Tap water at 0.5 bar cools two gels through the walls of a long, narrow room between them. One part must send the water to the far end and back, and stop the walls from bulging against the gel glass by more than about 0.1 mm. Heights are from the tank's underside.

- Side walls: clear polycarbonate, 3 mm thick, free from 7 mm up to the ceiling at 83 mm.
- Room at 42 mm height: 353.1 x 47.3 mm, corner radius 3 mm. Every wall leans inward by 0.6 degrees going up.
- Stop ribs on both side walls end at 54 mm. The part goes in from below, before the floor.
- Inlet at 24 mm and outlet at 77 mm, both in one end. They pass through a column 17.1 mm wide that stands 14.6 mm into the room. The other end has the same column.
- Water at 15 °C; surroundings 4 to 45 °C.
- 2,000 a year.

This part is a water guide and a tie at once. Left free over 76 mm, a wall would bulge by pa⁴/(32Et³) = 0.05 x 76⁴ / (32 x 2,300 x 3³) = 0.84 mm. A plate bonded across the room at 42 mm height leaves at most 38.5 mm free above or below it, and the same sum gives about 0.06 mm.

Polycarbonate is chosen because it solvent-bonds to the polycarbonate walls. The plate's 2.5 mm edge alone would be a poor joint, so a flange 12 mm high runs along each side. The flanges lean 0.6 degrees with the walls, which keeps the bond gap at 0.05 mm. Their tops meet the stop ribs and set the height.

The plate is 328 mm long and stops 25 mm short of the far wall, where the water turns. At the port end, a notch 18 mm wide clears the column by about 0.5 mm.

Injection moulding gives the leaning flanges in one piece, with the sprue on the underside, away from the bonded faces.

The model, in CadQuery:

```python
"""Baffle. Leads the water to the far end and back; its flanges lean with the room's side walls, are solvent-bonded to them and tie them against the pressure.

z = 0 is the plate's underside, 42 mm above the tank's underside; the port end is at +X.
"""

from math import radians, tan
import cadquery as cq

LEAN = 0.6
WALL = 3
THIN = 2.5
BOND = 0.05
SIDES = (1, -1)
TANK_X = 180
FACE_W = 27
REST_H = 7
BAFFLE_H = 42
BAFFLE_HIGH = 12
BAFFLE_GAP = 25
COLUMN_X, COLUMN_W = 161.5, 9


def slope(angle):
    return tan(radians(angle))


def face_w(h):
    """Half width over the room's side walls, on which the glass lies, at height h above the tank's underside."""
    return FACE_W - (h - REST_H) * slope(LEAN)


def room(h):
    """Half length and half width of the cooling room."""
    return TANK_X - WALL - h * slope(LEAN), face_w(h) - WALL


x, w = (size - BOND for size in room(BAFFLE_H))
length = 2 * x - BAFFLE_GAP

plate = (
    cq.Workplane("XY", origin=(BAFFLE_GAP / 2, 0, 0))
    .placeSketch(cq.Sketch().rect(length, 2 * w).vertices().fillet(3))
    .extrude(THIN, taper=LEAN)
)

column = (
    cq.Workplane(cq.Plane((0, 0, THIN), (1, 0, 0), (0, 0, -1)))
    .center((COLUMN_X + TANK_X) / 2, 0)
    .rect(TANK_X - COLUMN_X, 2 * COLUMN_W)
    .extrude(THIN, taper=LEAN)
)

flanges = (
    cq.Workplane("XY")
    .pushPoints([(BAFFLE_GAP / 2, k * (w - THIN / 2)) for k in SIDES])
    .rect(length - 8, THIN)
    .extrude(BAFFLE_HIGH, taper=LEAN)
)

result = plate.cut(column).union(flanges)
```
